- Job: crosses the front of a tracked mower between its two side walls, and carries the upper end of the dozer blade's actuator.
- Walls: inner faces 872 mm apart. Where the member meets them, each wall is an arched band about 55 mm deep that slopes 18° down toward the front.
- Actuator: its pin lies at mid-span, 142 mm ahead of the member's axis and 3 mm above it. Two lugs, 5 mm thick and 20 mm apart, ring the member and hold the pin.
- Worst load: 8.4 kN on that pin, down and forward, at 50° to 66° below horizontal as the blade moves. A shear pin lets go above this.
- Outdoors, with mud and spray.
- Welded in place by a fabrication shop; 400 a year.

The load both bends and twists this member, because the pin stands 142 mm ahead of it. A closed section resists both, so I use box tube, sawn square to 872 mm and welded between the walls.

The 80 × 40 mm section lies flat along the 18° slope. Its 40 mm depth leaves about 7 mm of wall above and below for the weld.

Taken as simply supported, the tube sees 8,400 × 872 / 4 = 1.83 kN m. The force splits almost evenly between the tube's two directions, and with a 3 mm wall the worst corner reaches about 235 MPa at the steepest pull. The twist, 1.1 kN m shared by both halves, adds 32 MPa of shear, for about 240 MPa together.

S235 would be at yield. S355 leaves a factor of about 1.5, so the shear pin goes first.

Welded all round to both walls, a plain tube would be shut, and the heated air would blow through the last of the weld and leave a pinhole for water. So a 6 mm hole vents it, in the middle of its lower 80 mm face, 30 mm from one end, where the bending is small. It is drilled before the tube is welded in.

The model, in OpenSCAD:

```openscad
// Cross tube, drawn level about its own axis; in the mower it slopes 18° down toward the front (+x).

$fn = 96;

WALL_Y = 440;
WALL_T = 4;
INSIDE_Y = WALL_Y - WALL_T;
CROSS_TUBE_SIZE = [80, 40];
CROSS_TUBE_WALL = 3;
VENT_HOLE_D = 6;  // lets the air out of a tube that is welded shut
VENT_FROM_END = 30;


module rounded_rectangle(w, h, r) {
    offset(r = r)
        square([w - 2 * r, h - 2 * r], center = true);
}

// Welded box tube along y, w wide in x.
module box_tube(w, h, length, wall) {
    rotate([90, 0, 0])
        linear_extrude(height = length, center = true)
            difference() {
                rounded_rectangle(w, h, 2 * wall);
                rounded_rectangle(w - 2 * wall, h - 2 * wall, wall);
            }
}

module cross_tube() {
    difference() {
        box_tube(CROSS_TUBE_SIZE[0], CROSS_TUBE_SIZE[1], 2 * INSIDE_Y, CROSS_TUBE_WALL);
        translate([0, INSIDE_Y - VENT_FROM_END, -CROSS_TUBE_SIZE[1] / 2])
            cylinder(d = VENT_HOLE_D, h = 4 * CROSS_TUBE_WALL, center = true);  // cuts both ways from the lower face, and stops short of the upper one
    }
}

cross_tube();
```
